We need the cup that holds a servo motor's encoder and comes off as one module. Datum: its mouth, and the shaft axis, y up.

- Motor shield at the mouth: 70 mm pilot, 2 mm high; O-ring 82 × 1.5. Four M3 screws at radius 38.5, ±38° from level each side, inside the O-ring. A 3 mm dowel at 175°, also at radius 38.5, stands out 5 mm. The module must not fit upside down.
- Encoder plate: 69.8 mm across, its back at 4 mm, M3 screws at radius 29.5 on the same angles. The encoder behind it is 36 mm across, to 23 mm.
- Board: 50 mm across, its back at 29 mm, three M2.5 at radius 21 (30°, 150°, 270°).
- Signal jack: 13 × 15.6 × 14 mm, facing up, 25 mm back. Its plug's hood seals in a 15 × 18 mm opening 4 mm deep and latches 3.3 mm below the rim.

Stay within 45 mm length. IP64, 105 °C, 20,000 a year.

The encoder must run true to the motor's shaft. One 70 mm bore, turned 4 mm deep into the bosses round the mouth, therefore takes both the shield's pilot and the encoder plate's rim.

The cup is die-cast in A380, which at this volume gives its bosses and flutes without milling. A slide forms the upright tower for the jack. The closed end is 2.5 mm thick and the cup 38 mm long.

The screws lie in flutes that start 9 mm behind the mouth, so the rim over the O-ring stays unbroken. Since they pass inside that seal, their heads need sealing rings. Inside, the room follows the flutes and leaves bosses for plate and board.

A rib opposite the dowel hole stops a module that is offered upside down. The tower's sealing collar is milled, because a cast face with draft would not seal the hood. A ramped rib on each side is undercut by the cutter into a latch lug.

CAD program (build123d, mm):

```python
"""Encoder housing."""

from math import cos, radians, sin, tan
from build123d import *

FRAME = 96
CUP_LENGTH = 38
STOCK = 0.5  # left on faces that are machined
DRAFT = 1.5
DRAFT_RIB = 3
CORNER, LEAD_IN = 1.5, 0.5  # cast fillets, chamfers on fits
CLEARANCE = {2.5: 2.7, 3: 3.4, 4: 4.5, 5: 5.5}
PITCH = {2.5: 0.45, 3: 0.5, 4: 0.7, 5: 0.8, 6: 1}
DOWEL_D, DOWEL_HOLE, DOWEL_DEPTH = 3, 3.1, 7
CUP_PILOT_D = 70
RIM_BASE_D, RIM_TOP_D, RIM_LENGTH, CUP_END_D = 87, 86, 13, 72
RIDGE_END_D, RIDGE_FROM, RIDGE_TO = 77, -5, 48  # angles above the level
FLUTE_R, FLUTE_WIDTH, FLUTE_AT, SCREW_FLUTE, PLAIN_FLUTE = 38.5, 6, 9, 38, 5
CUP_WALL = 2.5
CUP_MOUTH_D = 80
TOWER_FROM, TOWER_TO, TOWER_WIDTH, TOWER_TOP = 11, 36, 17.5, 47
JACK, JACK_AT = (13, 15.6, 14), 25  # RJ45 jack: across, along, deep
HOOD_SEAT, HOOD_DEPTH = (15, 18, 2.5), 4  # milled collar in which an IP67 RJ45 plug's hood seals: across, along, corner
LATCH_OUT, LATCH_WIDTH, LATCH_AT, LATCH_ROOM = 0.8, 5, 43.7, 3.5  # two lugs under which that hood latches
LATCH_ROOT = TOWER_WIDTH / 2 + 0.2
CARRIER_SEAT = 4
CARRIER_R = 29.5
SHORT_THREAD = 5.5
LINK_BOARD_SEAT = 29
LINK_BOARD_R = 21


def polar(r, angle, aside=0):
    a = radians(angle)
    return (r * cos(a) - aside * sin(a), r * sin(a) + aside * cos(a))


def slope(length, angle):
    return length * tan(radians(angle))


SCREW_FLUTES = [SCREW_FLUTE, 180 - SCREW_FLUTE, 180 + SCREW_FLUTE, -SCREW_FLUTE]
PLAIN_FLUTES = [PLAIN_FLUTE, 180 - PLAIN_FLUTE]
CUP_SCREWS = [polar(FLUTE_R, a) for a in SCREW_FLUTES]
CUP_DOWEL = polar(FLUTE_R, PLAIN_FLUTES[1])
CARRIER_SCREWS = [polar(CARRIER_R, a) for a in SCREW_FLUTES]
LINK_BOARD_SCREWS = [polar(LINK_BOARD_R, a) for a in (30, 150, 270)]
ON_FACE = (Align.CENTER, Align.CENTER, Align.MIN)


def outline(points, plane=Plane.XY):
    """A closed outline; a point's third number rounds that corner."""
    with BuildSketch() as sketch:
        with BuildLine():
            Polyline([p[:2] for p in points], close=True)
        make_face()
        for x, y, radius in (p for p in points if len(p) == 3):
            fillet(sketch.vertices().sort_by_distance((x, y, 0))[0], radius)
    return plane * sketch.sketch


def profile(points):
    """Half a section, as radius and z."""
    return outline(points, Plane.XZ)


def circles(places, d, z):
    with BuildSketch(Plane.XY.offset(z)) as sketch:
        with Locations(*places):
            Circle(d / 2)
    return sketch.sketch


def spokes(angles, r0, r1, width, z):
    """Round-ended bars between two radii."""
    with BuildSketch(Plane.XY.offset(z)) as sketch:
        for angle in angles:
            with Locations(polar((r0 + r1) / 2, angle)):
                SlotCenterToCenter(r1 - r0, width, rotation=angle)
    return sketch.sketch


def drill_depth(size, thread):
    return thread + 2.5 * PITCH[size]


def blind_hole(d, depth):
    """A drilled hole with its point, along +z."""
    with BuildPart() as hole:
        revolve(profile([(0, 0), (d / 2, 0), (d / 2, depth), (0, depth + slope(d / 2, 20))]), Axis.Z)
    return hole.part


def tapped_hole(size, thread):
    with BuildPart() as hole:
        add(blind_hole(size - PITCH[size], drill_depth(size, thread)))
        Cylinder(size / 2, thread, align=ON_FACE)
    return hole.part


def from_front(places, z=0):
    return [Location((x, y, z)) for x, y in places]


def tower_plan(grow=0):
    """The signal socket's tower from above: across, and along the axis from the jack's middle."""
    half, front, rear = TOWER_WIDTH / 2 + grow, TOWER_FROM - JACK_AT - grow, TOWER_TO - JACK_AT + grow
    return [(-half, front, half - 1), (half, front, half - 1), (half, rear, 1.5 + grow / 2), (-half, rear, 1.5 + grow / 2)]


def over_jack(height):
    """A level plane over the jack, facing the axis."""
    return Plane((0, height, JACK_AT), x_dir=(1, 0, 0), z_dir=(0, -1, 0))


def sector(r, start, end, z):
    with BuildSketch(Plane.XY.offset(z)) as sketch:
        with BuildLine():
            rim = CenterArc((0, 0), r, start, end - start)
            Polyline(rim @ 1, polar(r - 8, end), polar(r - 8, start), rim @ 0)
        make_face()
    return sketch.sketch


JACK_SEAT = TOWER_TOP - HOOD_DEPTH - JACK[2]


def encoder_housing_outside():
    with BuildPart() as outside:
        revolve(profile([(0, -STOCK), (RIM_BASE_D / 2, -STOCK), (RIM_TOP_D / 2, RIM_LENGTH), (CUP_END_D / 2, CUP_LENGTH, 1),
                         (0, CUP_LENGTH)]), Axis.Z)
        # a ridge on each side, flutes for the screws, and the tower for the signal socket
        for start, end in ((RIDGE_FROM, RIDGE_TO), (180 - RIDGE_TO, 180 - RIDGE_FROM)):
            loft([sector(RIM_TOP_D / 2 - 0.2, start - 1, end + 1, RIM_LENGTH - 0.5), sector(RIDGE_END_D / 2 + 0.2, start, end, CUP_LENGTH - 2),
                  sector(RIDGE_END_D / 2 - 0.6, start + 0.8, end - 0.8, CUP_LENGTH - 1)], ruled=True)
        extrude(spokes(SCREW_FLUTES + PLAIN_FLUTES, FLUTE_R, FLUTE_R + 8, FLUTE_WIDTH, FLUTE_AT), amount=CUP_LENGTH, taper=-1, mode=Mode.SUBTRACT)
        extrude(outline(tower_plan(), over_jack(TOWER_TOP)), amount=JACK[2] + 2, taper=-DRAFT)
        # a ramped rib on each side of the tower is undercut into a latch lug
        for height, out, grow in ((TOWER_TOP - 0.5, -0.1, 0), (LATCH_AT + 1, LATCH_OUT, 0.1), (LATCH_AT - 8, LATCH_OUT + 0.25, 0.6)):
            with BuildSketch(over_jack(height)):
                Rectangle(TOWER_WIDTH + 2 * out, LATCH_WIDTH + grow)
        loft(ruled=True)
    return outside.part


def encoder_housing_room():
    """It follows the flutes, and leaves bosses for the carrier, the board and the jack."""
    floor, mouth = CUP_LENGTH - CUP_WALL, CUP_MOUTH_D / 2
    with BuildPart() as room:
        revolve(profile([(0, -STOCK), (mouth, -STOCK), (mouth - 0.6, RIM_LENGTH), (CUP_END_D / 2 - CUP_WALL, floor, CORNER), (0, floor)]), Axis.Z)
        extrude(spokes(SCREW_FLUTES + PLAIN_FLUTES, FLUTE_R, FLUTE_R + 5, FLUTE_WIDTH + 4, -STOCK), amount=CUP_LENGTH, taper=-DRAFT, mode=Mode.SUBTRACT)
        extrude(spokes(SCREW_FLUTES, CARRIER_R, FLUTE_R, 6.2, CARRIER_SEAT - STOCK), amount=CUP_LENGTH, taper=-DRAFT, mode=Mode.SUBTRACT)
        # a module that is offered upside down stops with this rib on the dowel
        extrude(spokes([-PLAIN_FLUTE], FLUTE_R, FLUTE_R + 5, DOWEL_D + 2, -STOCK), amount=CUP_LENGTH, taper=-DRAFT, mode=Mode.SUBTRACT)
        extrude(circles(LINK_BOARD_SCREWS, 5.5, LINK_BOARD_SEAT), amount=CUP_LENGTH - LINK_BOARD_SEAT, taper=-DRAFT_RIB, mode=Mode.SUBTRACT)
        with BuildSketch(Plane.XY.offset(TOWER_FROM + 3)):
            with Locations((0, JACK_SEAT + 8)):
                RectangleRounded(TOWER_WIDTH + 1, 20, 2)
        extrude(amount=CUP_LENGTH, taper=-2, mode=Mode.SUBTRACT)
    return room.part


def jack_pocket():
    """The jack's seat, with a window for its leads."""
    with BuildPart() as pocket:
        with BuildSketch(over_jack(JACK_SEAT)):
            RectangleRounded(JACK[0] + 0.2, JACK[1] + 0.2, 1)
        extrude(amount=JACK_SEAT - TOWER_TOP, taper=-DRAFT)
        with BuildSketch(over_jack(JACK_SEAT)):
            RectangleRounded(JACK[0] - 3, JACK[1] - 3, CORNER)
        extrude(amount=4, taper=DRAFT_RIB)
    return pocket.part


pilot = CUP_PILOT_D / 2
with BuildPart() as housing:
    add(encoder_housing_outside())
    add(encoder_housing_room(), mode=Mode.SUBTRACT)
    add(jack_pocket(), mode=Mode.SUBTRACT)
    revolve(profile([(0, -1), (FRAME, -1), (FRAME, 0), (pilot + LEAD_IN, 0), (pilot, LEAD_IN), (pilot, CARRIER_SEAT), (0, CARRIER_SEAT)]),
            Axis.Z, mode=Mode.SUBTRACT)
    extrude(circles(CUP_SCREWS, CLEARANCE[3], 0), amount=FLUTE_AT, mode=Mode.SUBTRACT)
    with Locations(*from_front(CARRIER_SCREWS, CARRIER_SEAT)):
        add(tapped_hole(3, SHORT_THREAD), mode=Mode.SUBTRACT)
    with Locations(*from_front(LINK_BOARD_SCREWS, LINK_BOARD_SEAT)):
        add(tapped_hole(2.5, SHORT_THREAD), mode=Mode.SUBTRACT)
    with Locations(*from_front([CUP_DOWEL])):
        add(blind_hole(DOWEL_HOLE, DOWEL_DEPTH - 1), mode=Mode.SUBTRACT)
    # sealing collar and latch lugs for the signal plug's hood
    with BuildSketch(over_jack(TOWER_TOP)):
        RectangleRounded(*HOOD_SEAT)
    extrude(amount=HOOD_DEPTH, mode=Mode.SUBTRACT)
    with BuildSketch(over_jack(LATCH_AT)):
        with GridLocations(2 * LATCH_ROOT + 2, 0, 2, 1):
            Rectangle(2, LATCH_WIDTH + 2)
    extrude(amount=LATCH_ROOM, mode=Mode.SUBTRACT)

result = housing.part
```
